We need 50,000 top shells a year for a pool cleaner in sun and chlorine. Heights are from the floor, angles from x. It meets the tray at 63 mm on two half circles of 170 mm radius, centres 11 mm apart along y, where a lap of 168.4 mm radius stands 2.5 mm up. A duct plate comes up to 116.5 mm, with six ST2.9 screws on an 89 mm radius at 35, 90, 145 degrees and opposite; its hub, 75.9 mm in radius, and from 127 mm up a 79.6 mm dome foot pass through. Handle legs 14 mm wide at x = ±95 swing ±20 degrees about 71 mm. Four 27.6 mm latches at 43.5 degrees about the half circles' centres hook on at 69.2 mm, 165 mm out from them, with a 0.8 mm toe and a finger lip at 74.5 mm, together pulling 70 N. The filter's rim, at 64.8 mm, must not lift.

Sun decides the material: ASA keeps its colour and toughness where ABS would chalk. The shell is 3 mm thick, with an upright band, a bevel and a shallow crown at 128 mm.

Everything is drawn straight up or down, so a two-plate mould without slides makes it. Each latch gets a recess about 29 mm wide, open at the top, with a ledge at 68 mm. On the ledge lies a half-round bead, 1.2 mm high, for the hook to snap over; a low step at the back leaves a fingertip's room behind the lip. The legs swing in half-round funnels of about 33 mm radius.

Eight ribs, 2.3 mm thick at the root, run from the crown to the rim and stiffen it. Their feet end at 65 mm, 0.2 mm above the filter's rim, and hold it down. Two small crosses do the same at the ends. Bosses under the crown take the six screws from below, so none show.

CAD program (CadQuery, mm):

```python
"""Cover."""

from math import cos, radians, sin, tan
import cadquery as cq

WALL = 3
DRAFT = 0.75
PILOT, BOSS = 2.3, 6.6  # thread-forming screws ST2.9
BODY_R, STRETCH = 170, 5.5
JOINT_Z = 63
BAND_Z = 90
BEVEL_Z = 104
CROWN_Z = 128
BAND_R = 168.5
BEVEL_R = 159
CROWN_R = 72
LAP_R, LAP_H = 168.5, 2.5  # lap joint of tray and cover
COVER_RIB_ANGLES = (24, 65, 115, 156)
LATCH_ANGLE = 43.5
RECESS_W, RECESS_R, LEDGE_Z, NOTCH_R = 29, 163, 68, 167.5
BEAD_R = 165.2
BEAD_H = 1.2
STEP_R = 152
STEP_Z = 73
LATCHES = [cq.Location((0, side * STRETCH, 0), (0, 0, 1), side * a) for side in (-1, 1) for a in (LATCH_ANGLE, 180 - LATCH_ANGLE)]
DOME_Z = 127
FOOT_R = 79.6
SLOT_X, SLOT_R, COLLAR_R = 82, 33.5, 32
END_Y = 140
BAY_BACK = 31
FILTER_RIM_Z = LEDGE_Z - WALL - 0.2
HOLD_DOWN_Z = FILTER_RIM_Z + 0.2
BRIM_Z = 113.5
BRIM_R = 96
HAT_R = 75.8
BRIM_TOP = BRIM_Z + WALL
COVER_SCREW_R, COVER_SCREW_ANGLES = 89, (35, 90, 145, 215, 270, 325)
COVER_SCREWS = [cq.Location((COVER_SCREW_R * cos(radians(a)), COVER_SCREW_R * sin(radians(a)), 0)) for a in COVER_SCREW_ANGLES]
HALVES = [cq.Location((0, 0, 0), (0, 0, 1), a) for a in (0, 180)]


def rect(x0, x1, y0, y1):
    return cq.Workplane("XY").moveTo((x0 + x1) / 2, (y0 + y1) / 2).rect(x1 - x0, y1 - y0)


def turned(*points):
    """A profile of (r, z) revolved about z."""
    return cq.Workplane("XZ").polyline(points).close().revolve(360, (0, 0, 0), (0, 1, 0))


def oval(section):
    """A profile of (r, z), drawn at y = STRETCH, swept round the body's plan."""
    half = (
        section.extrude(2 * STRETCH)
        .faces(">Y").wires().toPending()
        .revolve(180, (0, 0, 0), (0, 1, 0))
    )
    return half.union(half.rotate((0, 0, 0), (0, 0, 1), 180))


def drafted(outline, z0, z1, angle=DRAFT):
    """An outline extruded down from z0, where it has its full size, to z1."""
    return outline.extrude(z0 - z1, taper=angle).mirror("XY").translate((0, 0, z0))


def peg(z0, z1, d, angle=DRAFT):
    """A round boss, d across at z0 and smaller at z1."""
    return turned((0, z0), (d / 2, z0), (d / 2 - abs(z1 - z0) * tan(radians(angle)), z1), (0, z1))


def bore(mouth, end, d, lead=0.4, draft=0.55):
    """A hole going up, with a lead-in at its mouth; with draft, it is d across half-way."""
    taper = (end - mouth) / 2 * tan(radians(draft))
    return turned((0, mouth), (d / 2 + taper + lead, mouth), (d / 2 + taper, mouth + lead), (d / 2 - taper, end), (0, end))


def placed(places, body):
    return cq.Workplane(obj=cq.Compound.makeCompound([body.val().moved(place) for place in places]))


def cover_body(inset=0):
    """The cover's outer shape, or the room so far inside it: band, bevel and crown."""
    i = inset
    return oval(
        cq.Workplane("XZ", origin=(0, STRETCH, 0))
        .moveTo(0, JOINT_Z)
        .lineTo(BODY_R - i, JOINT_Z)
        .lineTo(BAND_R - i, BAND_Z - 0.3 * i)
        .lineTo(BEVEL_R - 0.65 * i, BEVEL_Z - 0.85 * i)
        .threePointArc((122 - 0.3 * i, 120 - 0.95 * i), (CROWN_R, CROWN_Z - i))
        .lineTo(0, CROWN_Z - i)
        .close()
    )


def finger_recess(wall=0):
    half = RECESS_W / 2 + wall + 0.5
    plan = (
        cq.Workplane("XY")
        .moveTo(RECESS_R, -half)
        .lineTo(BODY_R + 5, -half)
        .lineTo(BODY_R + 5, half)
        .lineTo(RECESS_R, half)
        .threePointArc((RECESS_R - half, 0), (RECESS_R, -half))
        .close()
    )
    return drafted(plan, 115, LEDGE_Z - wall)


def recess_step(wall=0):
    """The step at the back of a finger recess, or the room so far inside it."""
    front, top = STEP_R - wall, STEP_Z - wall
    return (
        cq.Workplane("XZ", origin=(0, 20, 0))
        .polyline([(140, JOINT_Z), (front + 0.2, JOINT_Z), (front, top - 1), (front - 1, top), (140, top)])
        .close()
        .extrude(40)
    )


def leg_slot(wall=0):
    """The half-round funnel for a handle leg."""
    return (
        turned((0, BRIM_TOP), (COLLAR_R + wall, BRIM_TOP), (SLOT_R + wall + 1, CROWN_Z + 1), (0, CROWN_Z + 1))
        .translate((SLOT_X, 0, 0))
        .intersect(drafted(rect(SLOT_X - wall - 0.7, 130, -50, 50), CROWN_Z + 1, BRIM_TOP, 3))
        .edges()
        .filter(lambda e: e.BoundingBox().zlen > 5 and abs(e.Center().y) > 20)
        .fillet(2.5 + wall)
    )


def skin(body):
    return cq.Compound.makeCompound(body.shells().vals())


def lies_on(edge, surface):
    return cq.Vertex.makeVertex(*edge.positionAt(0.5).toTuple()).distance(surface) < 0.01


lap = oval(
    cq.Workplane("XZ", origin=(0, STRETCH, 0))
    .polyline([(0, JOINT_Z), (LAP_R + 0.1, JOINT_Z), (LAP_R, JOINT_Z + LAP_H + 0.3), (0, JOINT_Z + LAP_H + 0.3)])
    .close()
)
ledge_front = drafted(rect(NOTCH_R - WALL, BODY_R + 5, -17, 17), LEDGE_Z - 1, JOINT_Z)
room = (
    cover_body(WALL)
    .union(lap)
    .cut(placed(LATCHES, finger_recess(WALL)))
    .cut(placed(LATCHES, ledge_front))
    .cut(placed(HALVES, leg_slot(WALL)))
    .cut(placed(COVER_SCREWS, peg(CROWN_Z, BRIM_TOP, BOSS)))
)

# the rims of the finger recesses and leg slots are rounded
outer = cover_body()
recesses = placed(LATCHES, finger_recess())
slots = placed(HALVES, leg_slot())
outer_skin, recess_skin, slot_skin = skin(outer), skin(recesses), skin(slots)
cover = (
    outer.cut(room)
    .cut(recesses)
    .cut(slots)
    .edges()
    .filter(
        lambda e: e.Center().z > LEDGE_Z + 1
        and lies_on(e, outer_skin)
        and (lies_on(e, recess_skin) or lies_on(e, slot_skin))
    )
    .fillet(1.5)
)

notch = drafted(rect(NOTCH_R - 0.1, BODY_R + 5, -RECESS_W / 2 + 0.2, RECESS_W / 2 - 0.2), LEDGE_Z, JOINT_Z)
cover = cover.cut(placed(LATCHES, notch)).cut(
    turned((0, 120), (HAT_R + 0.3, 120), (HAT_R + 0.5, DOME_Z), (FOOT_R + 0.2, DOME_Z), (FOOT_R + 0.3, CROWN_Z + 1), (0, CROWN_Z + 1))
)

bead = (
    cq.Workplane("XZ", origin=(0, 12, 0))
    .moveTo(BEAD_R - BEAD_H, LEDGE_Z)
    .threePointArc((BEAD_R, LEDGE_Z + BEAD_H), (BEAD_R + BEAD_H, LEDGE_Z))
    .close()
    .extrude(24)
)
cover = (
    cover.union(placed(LATCHES, bead))
    .union(placed(LATCHES, recess_step().intersect(finger_recess(1))))
    .cut(placed(LATCHES, recess_step(WALL)))
)

# ribs stiffen the crown, and their feet hold the filter's rim down
rib = (
    cq.Workplane("XZ", origin=(0, 2, 0))
    .polyline([
        (BRIM_R + 4, 124), (BRIM_R + 8, 115), (155, 94), (157, HOLD_DOWN_Z), (166, HOLD_DOWN_Z),
        (166.2, LEDGE_Z), (168, LEDGE_Z), (166.5, BAND_Z), (157.5, 103), (140, 112), (121, 119),
    ])
    .close()
    .extrude(4)
    .edges(cq.selectors.NearestToPointSelector((155, 0, 94)))
    .fillet(10)
    .intersect(drafted(rect(BRIM_R, BODY_R, -1.15, 1.15), 125, HOLD_DOWN_Z, 0.55))
)
ribs = [cq.Location((0, side * STRETCH, 0), (0, 0, 1), side * a) for side in (-1, 1) for a in COVER_RIB_ANGLES]
cross_y = END_Y - BAY_BACK
cross = (
    drafted(rect(-5, 5, cross_y - 1.15, cross_y + 1.15), 123.5, HOLD_DOWN_Z, 0.55)
    .union(drafted(rect(-1.15, 1.15, cross_y - 5, cross_y + 5), 123.5, HOLD_DOWN_Z, 0.55))
    .intersect(cover_body(1))
)
cover = (
    cover.union(placed(ribs, rib))
    .union(placed(HALVES, cross))
    .cut(placed(COVER_SCREWS, bore(BRIM_TOP, BRIM_TOP + 8, PILOT)))
)

result = cover
```
